Two cast covers close the sides of a robot's forearm against oil mist and fume, and keep grease in. They need a seal, the same for both sides if possible: 600 a year.

Datum is the wrist axis, X forward, Z up. Each forearm face is flat with round ends of 52 mm radius, centred at X 0 and X -302. Pockets in it come out to 46 mm from the middle line. The covers' rims are about 4 mm wide, with their outer edge 50.6 to 51.1 mm from the middle line, and posts, 16 mm across at the rim, surround the screws. These are M4, at (45, 0), (-76, ±45), (-209, ±45) and (-347, 0).

On the right face a 5 mm gauge hole at (44, -11) must stay usable with the cover off; a boss in that cover closes it. Allow 0.8 mm between rim and face. The covers come off for service, often overhead.

Covers that are fitted overhead want a seal that stays put, so this is self-adhesive NBR sheet, stuck to the forearm. NBR stands oil and grease. The sheet is 1 mm thick and is squeezed to 0.8 mm. Laser cutting needs no tool at this number.

The ring's outer edge follows the rims at 51 mm from the middle line. Its inner edge is at 40 mm, wider than the rims need, so that it also surrounds the screws. Their 4.5 mm holes leave 3.75 mm of rubber outside and 2.75 mm inside.

A 6 mm hole clears the gauge pin and leaves 2.6 mm to the outer edge. The screw pattern is symmetrical about the middle line, so the same piece fits both faces, with its adhesive side against the forearm. On the left face the gauge hole has no use, and the rubber outside it still seals.

CAD program (build123d, mm):

```python
"""Cover gasket, as it lies on the right face: X forward, Y up, adhesive side on z = 0. The wrist axis is at X 640, Y 0."""

import math
from typing import NamedTuple
from build123d import *

def polar(radius, angle, about=(0, 0)):
    return about[0] + radius * math.cos(math.radians(angle)), about[1] + radius * math.sin(math.radians(angle))


def box(u0, u1, v0, v1, radius=0):
    return [(u0, v0, radius), (u1, v0, radius), (u1, v1, radius), (u0, v1, radius)]


def turned_by(outline, angle, about=(0, 0)):
    """An outline or hole pattern, turned about its origin and then moved."""
    return [(*polar(math.hypot(u, v), math.degrees(math.atan2(v, u)) + angle, about), *rest) for u, v, *rest in outline]


FOREARM = 640
WRIST = (FOREARM, 0)
DRAFT = 1
LEAD_IN = 0.5
PITCH = {3: 0.5, 4: 0.7, 5: 0.8, 6: 1, 8: 1.25, 10: 1.5, 12: 1.75, 16: 2}
TAP_DRILL = {3: 2.5, 4: 3.3, 5: 4.2, 6: 5, 8: 6.8, 10: 8.5, 12: 10.2}
CLEAR = {3: 3.4, 4: 4.5, 5: 5.5, 6: 6.6, 8: 9, 10: 11, 16: 18}
RUN_OUT = 2  # pitches of drilled hole under a thread
GASKET_THICK = 1
ZERO_PIN = 5  # a gauge pin passes from link to link where the axis is at zero; at the flange, a bar with two pins does
BEND_ZERO = [(44, -11)]
FORK_REAR = 338
FORK_R = 52
COVER_SCREWS = [(x, z) for x in (431, 564) for z in (-45, 45)] + [(FOREARM + 45, 0), (FORK_REAR - 45, 0)]
FORK_ZERO = turned_by(BEND_ZERO, 0, WRIST)


def fork(inset=0):
    """The forearm and its covers, seen along the wrist's axis."""
    r = FORK_R - inset
    return box(FORK_REAR - r, FOREARM + r, -r, r, r)


class Sheet(NamedTuple):
    """A flat piece on z = 0: what the laser cuts out of it, and what is drilled after."""
    thick: float
    outline: list
    openings: list
    cuts: list = ()


COVER_GASKET = Sheet(GASKET_THICK, fork(1), [(CLEAR[4], COVER_SCREWS), (ZERO_PIN + 1, FORK_ZERO), (fork(12), [(0, 0)])])


def spot(axis, at, level):
    """The point at (u, v) on the plane square to the axis: X takes (y, z), Y takes (x, z), Z takes (x, y)."""
    u, v = at[:2]
    return Vector({"X": (level, u, v), "Y": (u, level, v), "Z": (u, v, level)}[axis[-1]])


def toward(way):
    return spot(way, (0, 0), -1 if way[0] == "-" else 1)


def corners(outline):
    """For each corner: where its arc starts, its middle, where it ends, and its radius (negative if clockwise)."""
    found = []
    for k, corner in enumerate(outline):
        here, radius = Vector(corner[:2]), corner[2] if len(corner) > 2 else 0
        back, on = ((Vector(outline[i % len(outline)][:2]) - here).normalized() for i in (k - 1, k + 1))
        if not radius:
            found.append((here, here, here, 0))
            continue
        half = math.acos(back.dot(on)) / 2
        leg, rise = radius / math.tan(half), radius / math.sin(half) - radius
        found.append((here + back * leg, here + (back + on).normalized() * rise, here + on * leg, math.copysign(radius, on.cross(back).Z)))
    return [((a.X, a.Y), (m.X, m.Y), (b.X, b.Y), r) for a, m, b, r in found]


def sketch(axis, level, size, at=(0, 0)):
    """A circle of that diameter, or an outline with round corners, on the plane square to the axis."""
    if not isinstance(size, list):
        plane = Plane(spot(axis, at, level), x_dir=spot(axis, polar(1, 263), 0), z_dir=toward(axis[-1]))
        return Face(Wire.make_circle(size / 2, plane))
    bends = [[spot(axis, (p[0] + at[0], p[1] + at[1]), level) for p in c[:3]] for c in corners(size)]
    edges = []
    for before, (start, middle, end) in zip(bends[-1:] + bends, bends):
        if (start - before[2]).length > 1e-6:
            edges.append(Edge.make_line(before[2], start))
        if (end - start).length > 1e-6:
            edges.append(Edge.make_three_point_arc(start, middle, end))
    return Face(Wire(edges))


def rim(part, axis, level):
    """The edges that lie in one plane."""
    return [e for e in part.edges() if all(abs((e @ t).dot(toward(axis[-1])) - level) < 1e-4 for t in (0, 0.4, 1))]


def pad(axis, size, start, end, at=((0, 0),), parting=None, lean=DRAFT, edge=(0, 0), mode=Mode.ADD):
    """Extrudes a sketch from start to end, drafted away from the parting, with an edge radius at either end."""
    root = start if parting is None else parting
    face = sketch(axis, root, size)
    with BuildPart(mode=Mode.PRIVATE) as lump:
        for level in {start, end} - {root}:
            way = toward(axis[-1]) * math.copysign(1, level - root)
            prism = Solid.extrude(face, way * abs(level - root))
            walls = [f for f in prism.faces() if parting is not None and abs(f.normal_at().dot(way)) < 0.01]
            add(prism.draft(walls, Plane(face.center(), z_dir=way), lean) if walls else prism)
        for level, radius in zip((start, end), edge):
            if radius:
                fillet(rim(lump.part, axis, level), radius)
    lumps = [Pos(spot(axis, centre, 0)) * lump.part for centre in at]
    if mode != Mode.PRIVATE:
        add(lumps, mode=mode)
    return lumps[0]


def hollow(axis, size, start, end, at=((0, 0),), **shape):
    pad(axis, size, start, end, at, mode=Mode.SUBTRACT, **shape)


def spin(axis, profile, at=(0, 0), mode=Mode.ADD):
    """Revolves a profile of (radius, level, corner radius) about the axis through `at`."""
    plane = Plane(spot(axis, at, 0), x_dir=spot(axis, polar(1, 263), 0), z_dir=toward(axis[-1]))
    return revolve(plane * sketch("Y", 0, profile), Axis(plane.origin, plane.z_dir), mode=mode)


def drilled_to(cut):
    """Where the full diameter of a tapping drill ends."""
    return cut.end + math.copysign(RUN_OUT * PITCH[cut.size], cut.end - cut.start)


def reaming_drill(d):
    return round(d - 0.2, 1) if d < 13 else math.floor(2 * d - 0.4) / 2


def machine(cuts):
    """Takes the machined features off the piece in hand."""
    removed = []
    for cut in cuts:
        down = math.copysign(1, cut.end - cut.start)
        with BuildPart(mode=Mode.PRIVATE) as chips:
            if cut.kind == "tap":
                r, core, floor = cut.size / 2, TAP_DRILL[cut.size] / 2, drilled_to(cut)
                spin(cut.way, [(0, cut.start), (r, cut.start), (r, cut.end), (core, cut.end), (core, floor), (0, floor + down * core * math.tan(math.radians(20)))])
            elif cut.kind == "ream":
                r, core, reamed, floor = cut.size / 2, reaming_drill(cut.size) / 2, cut.end + down * 0.8, cut.end + down * 1.5
                spin(cut.way, [(0, cut.start), (r, cut.start), (r, reamed), (core, reamed), (core, floor), (0, floor + down * core * math.tan(math.radians(20)))])
            elif cut.kind == "seat":
                r = cut.size / 2
                spin(cut.way, [(0, cut.start), (r + LEAD_IN, cut.start), (r, cut.start + down * LEAD_IN), (r, cut.end), (0, cut.end)])
            elif cut.kind == "round_off":
                pad(cut.way, 600, cut.start, cut.end)
                hollow(cut.way, cut.size, cut.start, cut.end)
            else:
                pad(cut.way, cut.size, cut.start, cut.end)
        removed += [Rot(*cut.tilt).inverse() * Pos(spot(cut.way, p, 0)) * chips.part for p in cut.at]
    if removed:
        add(removed, mode=Mode.SUBTRACT)


sheet = COVER_GASKET

with BuildPart() as piece:
    pad("Z", sheet.outline, 0, sheet.thick)
    for size, places in sheet.openings:
        hollow("Z", size, 0, sheet.thick, places)
    machine(sheet.cuts)

result = piece.part
```
